Two of these, 600 a year, open and shut the air ways of a vacuum gripper at 5 bar, 6 at most. Each slides in a 10 mm acetal bore, 14 mm deep from a flat cover plate, with a 2.5 mm outlet in the middle of its floor; supply air enters from the side through a 4 mm hole centred 11 mm from the plate, and pilot air through a 1.2 mm hole in the plate, 3.9 mm off the axis. With the room behind it vented the supply must lift the piston off the outlet, and with pilot air there a spring of 4.7 mm outside diameter, 8.5 mm long when shut and giving about 12 N, must close it; a rubber pad of 5 x 1.5 mm, which it carries, seals the outlet.

The supply has to beat the spring, so I give it a step to push on. Round the 5 mm pad, 59 mm² x 0.5 MPa = 29 N act on the piston, and 17 N remain after the spring. The 7 mm nose leaves a ring of free room in front of the side hole, so air reaches the seat at once.

Overall it is 12.3 mm long and the pad stands 0.4 mm proud, of which half is pressed in when the valve is shut. That leaves a stroke of 14 - 12.3 - 0.2 = 1.5 mm, more than the 0.63 mm at which a 2.5 mm outlet is fully open. The head is 9.92 mm in diameter and 7.5 mm long, and its O-ring groove stays clear of the side hole throughout the stroke.

A 5 mm bore, 7 mm deep, takes the spring. Round it the back is relieved by 0.8 mm over 8 mm, so pilot air can spread even while the piston rests on the plate. It is turned from aluminium bar, nose first, and keeps its size in the close fit.

CAD program (CadQuery, mm):

```python
"""Piston."""

import cadquery as cq

RING_GROOVE = 2
LEAD_IN = 0.3
PISTON_D, PISTON_HEAD, PISTON_L, NOSE_D = 9.92, 7.5, 12.3, 7
PISTON_GROOVE_D, PISTON_RING_AT = 7.4, 4
PISTON_RELIEF, SPRING_BORE = (8, 0.8), (5, 7)  # diameter, depth
PAD_RECESS_D = 5.1
PAD_RECESS = 1.1


def ring_groove(outer_d, root_d, z):
    """A groove as wide as an O-ring's, with its middle at z."""
    return (
        cq.Workplane("XY", origin=(0, 0, z - RING_GROOVE / 2))
        .circle(outer_d)
        .circle(root_d / 2)
        .extrude(RING_GROOVE)
    )


def land(d, start, end):
    """The outline of a diameter with a lead-in at both ends."""
    return [(d / 2 - LEAD_IN, start), (d / 2, start + LEAD_IN), (d / 2, end - LEAD_IN), (d / 2 - LEAD_IN, end)]


PISTON_OUTLINE = land(PISTON_D, 0, PISTON_HEAD) + [(NOSE_D / 2, PISTON_HEAD)] + land(NOSE_D, PISTON_HEAD, PISTON_L)[2:]

piston = (
    cq.Workplane("XZ")
    .polyline([(0, 0), *PISTON_OUTLINE, (0, PISTON_L)])
    .close()
    .revolve(360, (0, 0, 0), (0, 1, 0))
    .cut(ring_groove(PISTON_D, PISTON_GROOVE_D, PISTON_RING_AT))
)
piston = piston.faces("<Z").workplane(origin=(0, 0, 0)).hole(*PISTON_RELIEF)
piston = piston.faces("<Z").workplane(origin=(0, 0, 0)).hole(*SPRING_BORE)
piston = piston.faces(">Z").workplane(origin=(0, 0, 0)).hole(PAD_RECESS_D, PAD_RECESS)

result = piston
```
